An owner lifts a pool robot out of the water by this part, with up to 200 N at the middle, and it also carries the two floats that keep the robot upright. Datum: the middle of the floats' common axis; X along it, Y along travel, Z up.

Each float is a ball 126 mm across whose inner dome starts at X = ±77. It goes in from outside, and water must reach it. The part turns on two fixed bushes, at most 15.9 mm across, at Z = -238.5, from X = ±185.6 outward. There it swings 81° each way in slots that begin at X = ±185. The robot's body rises to Z = -164 between them.

From X = ±198 outward a separate shell covers arm and ball. Its screws come at 71.5 mm radius, 46° and 134° from Y, and at Z = -212.

Full sun, chlorinated water; 15,000 a year.

Grip, both float cages and both inner arms are one ASA moulding, so the 200 N passes from hand to pivots without a joint. Walls are nominally 2.6 mm, thickening to 3.3 mm at the middle of the grip and to 3.7 mm at the inboard edge of the cages' rings. Treated as a tube about 42 mm across, the grip sees 100 N × 194 mm / 3,600 mm³, roughly 5 MPa, which is low for ASA.

Each cage has three straps, 42 to 48 mm wide, with openings between them for the water. Its inside is 0.25 mm larger in radius than the ball.

The arms are open channels on their outer side, stiffened by three cross ribs, and the shell closes them. Slides from both ends core the cages, arms and hollow grip. The V-groove on top of each upper strap cores the screw boss beneath it, which thins the lump there from over 8 mm to about 5 mm. That is still nearly twice the wall, so it cools last and can leave a sink mark in the groove.

The part in CadQuery (millimetres):

```python
"""Handle bridge. Grip, both cages and the inner shells of the arms.
The origin is the brief's datum, but here Z runs along the floats' axis (the brief's X), X along travel (its Y) and Y up (its Z)."""

import math
import cadquery as cq

WALL = 2.6                    # nominal
DRAFT = 0.012                 # least slope of a moulded face, 0.7 degrees
PILOT = {2.9: 2.3, 3.5: 2.7, 4.2: 3.3}       # cored holes for thread-forming screws
ARM_LENGTH = 238.5
ARM_X = 185.6
SPLIT_X = 198
HUB_R = 19
PIVOT_D = 16
RING_X = 141
RING_R = 67
STRAP_R = 76
STRAPS = ((46, 24), (134, 24), (270, 21))    # direction and half width
STRAP_SCREW_R = 71.5
ARM_SCREW_V = -212
ARM_RIBS = (-112, -149, -186)
FLOAT_R = 63


def polar(r, degrees):
    return r * math.cos(math.radians(degrees)), r * math.sin(math.radians(degrees))


def outline(corners, inset=0.0, origin=(0, 0, 0)):
    """A wire through corners (u, v, radius), counter-clockwise, moved inward by inset."""
    points, bends = [cq.Vector(c[0], c[1]) for c in corners], []
    for k, here in enumerate(points):
        before, after = (here - points[k - 1]).normalized(), (points[(k + 1) % len(points)] - here).normalized()
        turn = math.atan2(before.cross(after).z, before.dot(after))
        here = here + cq.Vector(0, 0, 1).cross(before + after) * (inset / (1 + before.dot(after)))
        r = max(corners[k][2] - math.copysign(1, turn) * inset, 0.4) if len(corners[k]) > 2 and corners[k][2] else 0
        reach = r * math.tan(abs(turn) / 2)
        bends.append((here - before * reach, here + after * reach, r))
    wire = cq.Workplane("XY", origin=origin).moveTo(bends[-1][1].x, bends[-1][1].y)
    for start, end, r in bends:
        wire = wire.lineTo(start.x, start.y)
        if r:
            wire = wire.tangentArcPoint((end.x, end.y), relative=False)
    return wire.close()


def wrap(circles, inset=0.0, origin=(0, 0, 0)):
    """The loop that runs counter-clockwise round circles (u, v, radius); it passes a negative one on the other side."""
    rounds, runs = [(cq.Vector(u, v), r - inset) for u, v, r in circles], []
    for (a, ra), (b, rb) in zip(rounds, rounds[1:] + rounds[:1]):
        heading = math.atan2((b - a).y, (b - a).x) + math.asin((ra - rb) / (b - a).Length)
        out = cq.Vector(math.sin(heading), -math.cos(heading))
        runs.append((a + out * ra, b + out * rb))
    wire = cq.Workplane("XY", origin=origin).moveTo(runs[0][0].x, runs[0][0].y)
    for (_, end), (following, _) in zip(runs, runs[1:] + runs[:1]):
        wire = wire.lineTo(end.x, end.y).tangentArcPoint((following.x, following.y), relative=False)
    return wire.close()


def levels(corners, *steps):
    """Sections for a drafted loft: the outline at each (height, inset)."""
    return [outline(corners, inset, (0, 0, height)) for height, inset in steps]


def loft(sections):
    """A ruled solid through the sections."""
    return cq.Workplane(obj=cq.Solid.makeLoft([s.val() for s in sections], True))


def turned(*points):
    """A solid of revolution about Z from a section through points (r, z)."""
    return cq.Workplane("XZ").polyline(points).close().revolve(360, (0, 0, 0), (0, 1, 0))


def post(d, z0, z1, draft=DRAFT):
    """A round boss or cored hole, d across at z0, that narrows toward z1."""
    tip = d / 2 - abs(z1 - z0) * draft
    return turned((0, z0), (d / 2, z0), (tip, z1), (0, z1))


def pilot(screw, mouth, floor):
    """The cored hole for a thread-forming screw, with its lead-in."""
    r, lead = PILOT[screw] / 2, math.copysign(0.6, floor - mouth)
    tip = r - abs(floor - mouth) * DRAFT
    return turned((0, mouth), (r + 0.5, mouth), (r, mouth + lead), (tip, floor), (0, floor))


def rib(x, y, z0, z1):
    """A drafted rib over the ranges x and y, rooted at z0."""
    (x0, x1), (y0, y1) = sorted(x), sorted(y)
    return loft(levels([(x0, y0), (x1, y0), (x1, y1), (x0, y1)], (z0, 0), (z1, abs(z1 - z0) * DRAFT)))


STRAP_SCREWS = [polar(STRAP_SCREW_R, angle) for angle, _ in STRAPS[:2]]


def arm_outline(x, inset):
    """Ring, flanks, stem and hub of an arm."""
    loop = [(0, 0, RING_R), (-143.5, -124, -120), (0, -ARM_LENGTH, HUB_R), (143.5, -124, -120)]
    return wrap(loop, inset, (0, 0, x))


def strap_corners():
    """The three straps of a cage, seen along its axis."""
    corners = []
    for (angle, half), (following, next_half), r in zip(STRAPS, STRAPS[1:] + STRAPS[:1], (9, 24, 24)):
        (c, s), gap = polar(1, angle), math.radians((following - angle) % 360)
        crotch = (next_half + half * math.cos(gap)) / math.sin(gap)
        for u, v, radius in ((90, -half, 0), (90, half, 0), (crotch, half, r)):
            corners.append((u * c - v * s, u * s + v * c, radius))
    return corners


def dome(r, tip, end, lean=0.0):
    """The body of a cage: round from its tip to the ring, then straight."""
    return (
        cq.Workplane("XZ")
        .moveTo(0, tip)
        .ellipseArc(r, RING_X - 2 - tip, 270, 360)
        .lineTo(r + lean * (end - RING_X), end)
        .lineTo(0, end)
        .close()
        .revolve(360, (0, 0, 0), (0, 1, 0))
    )


def float_room(end=SPLIT_X + 1):
    return dome(FLOAT_R + 0.25, 77, end, DRAFT)


def cage(inset, end):
    """One cage with half the grip, as a solid."""
    grip = [(0, 34, 13), (-33, -17.6, 13), (0, -18.2, 60), (33, -17.6, 13)]
    lean = DRAFT * bool(inset)
    flare = [(z, inset - grow - lean * (z - 60)) for z, grow in ((0, 0), (56, 0), (64, 0.9), (70, 3.2), (75, 7), (80, 13))]
    return (
        dome(STRAP_R - inset - 30 * lean, 69 + inset, end, lean)
        .union(loft(levels(grip, *flare)))
        .intersect(loft(levels(strap_corners(), (-1, inset + 170 * lean), (end + 1, inset - 30 * lean))))
    )


def arm_room(floor, end, inset=WALL):
    return loft([arm_outline(floor, inset + 0.2), arm_outline(end, inset - 0.1)])


def grooves(deeper):
    """A V-groove along each upper strap, which runs out before the seam."""
    floor = STRAP_R - 4.2 - deeper
    vee = [(floor, 0, 3), (floor + 10, -13), (floor + 10, 13)]
    rows = [outline(vee, origin=(lift, 0, z)) for z, lift in ((100, 0), (178 + deeper, 0), (184 + deeper, 5.5))]
    return [loft(rows).rotate((0, 0, 0), (0, 0, 1), angle) for angle, _ in STRAPS[:2]]


floor = ARM_X + WALL + 0.4
underside = (
    cq.Workplane("XZ")
    .polyline([(0, ARM_X), (80, ARM_X + 1), (80, 170), (-80, 170), (-80, ARM_X + 1)])
    .close()
    .extrude(280, both=True)
)
half = (
    arm_outline(ARM_X, 0)
    .extrude(SPLIT_X - ARM_X)
    .cut(underside)
    .union(cq.Workplane("XY", origin=(0, 0, RING_X)).circle(RING_R).extrude(SPLIT_X - RING_X))
    .union(cage(0, SPLIT_X))
    .cut(cage(WALL, SPLIT_X + 1))
    .cut(float_room())
    .cut(arm_room(floor, SPLIT_X + 1))
)

# a screw boss under each upper strap, cored by the groove on top
keel = [(STRAP_R - 8.6, -2.6), (STRAP_R, -7.6), (STRAP_R, 7.6), (STRAP_R - 8.6, 2.6)]
for angle, _ in STRAPS[:2]:
    boss = loft(levels(keel, (100, -0.3), (SPLIT_X, 0.8))).rotate((0, 0, 0), (0, 0, 1), angle)
    half = half.union(boss.intersect(dome(STRAP_R - 1.2, 70.2, SPLIT_X)))
for groove in grooves(0):
    half = half.cut(groove)
for x, y in STRAP_SCREWS:
    half = half.cut(pilot(2.9, SPLIT_X, SPLIT_X - 14).translate((x, y, 0)))

# ribs across the stem, pivot eye and third screw
for v in ARM_RIBS:
    web = rib((-40, 40), (v - 0.85, v + 0.85), floor - 1, SPLIT_X - 1)
    half = half.union(web.intersect(arm_room(floor - 2, SPLIT_X, 1)))
half = (
    half.union(post(PIVOT_D + 5, floor - 1, SPLIT_X).translate((0, -ARM_LENGTH, 0)))
    .cut(post(PIVOT_D + 0.3, SPLIT_X, ARM_X - 1).translate((0, -ARM_LENGTH, 0)))
    .union(post(6.6, floor - 1, SPLIT_X).translate((0, ARM_SCREW_V, 0)))
    .cut(pilot(2.9, SPLIT_X, floor).translate((0, ARM_SCREW_V, 0)))
)

result = half.mirror("XY", union=True)
```
